- Hangs a robot's leg from its hip-turning hub and lets it tilt sideways, 15 degrees in and 45 out.
- Datum: the tilt axis, which runs fore and aft; distances forward from the tilt servo's rear mounting face.
- Hub: a flat face 36 mm above the axis, centred 24 forward. It has a spigot 9 mm across and 1.5 high, and four M2.5 threads on a circle of 15, two of them fore and aft.
- Rear: a flanged bearing, 3 × 10 × 4 mm, from -4 to -8, flange rearmost. The servo's base ends at -3.
- Front: the output disc's rear face is at 55, its hub is 11 mm across, and the case ends at 47. On a circle of 17 it has four holes for M2.5, at 45 degrees to the vertical, and, above and below the axis, two for 2 mm pins.
- Under the hub, the tilting servo unit sweeps a radius of 28.5 mm round the tilt axis.
- Load: 3.2 N m at stall and 37 N of weight.
- 20 a year.

The stall torque enters by the front arm alone, since the rear one turns freely on its bearing. It then twists the web between the bend and the hub's screws: 3 × 3,200 / (28 × 2²) = 86 MPa in shear, against about 111 at yield for 5052-H32. A sheet of 1.5 mm would see 152, so I take 2 mm, laser-cut and folded into a U.

The arms stand 58 mm apart. That leaves 2 mm behind the servo's base and 6 in front of its case. The web's inner face, 34 mm from the axis, clears the sweep by 5.5 mm. Both arms end in a radius of 14 mm. The rear arm's bearing seat is reamed 0.01 mm under size for a press fit. The front arm has a hole of 11.2 mm for the output's hub, four M2.5 threads, and two pin holes that take the torque. The web has a 9.2 mm hole for the spigot and four clearance holes.

The model, in OpenSCAD:

```openscad
// Hip yoke. The origin is on the tilt axis, at the tilt servo's rear mounting face; z points forward and x down.

$fn = 96;
eps = 0.01;

HEAVY = 2;
M25 = 2.5;
FREE_M25 = 2.9;  // clearance hole
IDLER_STANDOFF = 4;
BEARING_D = 10;
BEARING_W = 4;
FLANGE_W = 1;
N7 = 0.01;  // a reamed or bored seat is so much under its bearing
BEARING_SEAT = BEARING_D - N7;
PIN_D = 2;
YOKE_W = 28;
YOKE_INSIDE = 58;
IDLER_OUT = -IDLER_STANDOFF - BEARING_W + FLANGE_W;  // the outer faces of a yoke's arms
HORN_OUT = IDLER_OUT + YOKE_INSIDE + 2 * HEAVY;
YOKE_MID = (IDLER_OUT + HORN_OUT) / 2;
REACH = 36;
HUB_D = 11;
PILOT_HOLE = 11.2;
HORN_CIRCLE = 17;
HORN_SQUARE = [for (a = [0:90:270]) HORN_CIRCLE / 2 * [cos(a), sin(a)]];
HORN_DIAGONAL = [for (a = [45:90:315]) HORN_CIRCLE / 2 * [cos(a), sin(a)]];
HORN_PINS = [HORN_SQUARE[0], HORN_SQUARE[2]];  // two spring pins carry the torque from the horn, the servo's output disc, to the front arm
YAW_PILOT = 9;
YAW_CIRCLE = 15;
YAW_SQUARE = HORN_SQUARE * YAW_CIRCLE / HORN_CIRCLE;

pilot = YAW_PILOT + PILOT_HOLE - HUB_D;

// Cutters for holes at points of the XY plane, going down from it.
module bore(points, d, depth) {
    for (p = points)
        translate([p[0], p[1], -depth - eps])
            cylinder(d = d, h = depth + 2 * eps);
}

// A rectangle from a corner, with corners of radius r.
module panel(corner, size, r) {
    translate(corner)
        offset(r = r) offset(delta = -r)
            square(size);
}

// The section of a sheet of thickness t that is bent square into a U; its arms run on past the yoke's end.
module bent(reach, t) {
    difference() {
        panel([-reach, IDLER_OUT], [reach + YOKE_W, HORN_OUT - IDLER_OUT], 2 * t);
        panel([t - reach, IDLER_OUT + t], [reach + 2 * YOKE_W, YOKE_INSIDE], t);
    }
}

// A U round a servo, its web at x = -reach; one arm takes the bearing, the other the horn.
module yoke(reach) {
    end = YOKE_W / 2;
    difference() {
        intersection() {
            rotate([90, 0, 0])
                linear_extrude(YOKE_W + 2 * eps, center = true)
                    bent(reach, HEAVY);
            translate([0, 0, IDLER_OUT - eps])
                linear_extrude(HORN_OUT - IDLER_OUT + 2 * eps)
                    union() {
                        translate([-reach - eps, -end])
                            square([reach + eps, YOKE_W]);
                        circle(end);
                    }
        }
        translate([0, 0, IDLER_OUT + HEAVY])
            bore([[0, 0]], BEARING_SEAT, HEAVY);
        translate([0, 0, HORN_OUT]) {
            bore([[0, 0]], PILOT_HOLE, HEAVY);
            bore(HORN_DIAGONAL, M25, HEAVY);
            bore(HORN_PINS, PIN_D, HEAVY);
        }
    }
}

// Places children on the inner face of a yoke's web, with its origin between the arms.
module web(reach) {
    translate([HEAVY - reach, 0, YOKE_MID])
        rotate([90, 0, 90])
            children();
}

difference() {
    yoke(REACH);
    web(REACH) {
        bore([[0, 0]], pilot, HEAVY);
        bore(YAW_SQUARE, FREE_M25, HEAVY);
    }
}
```
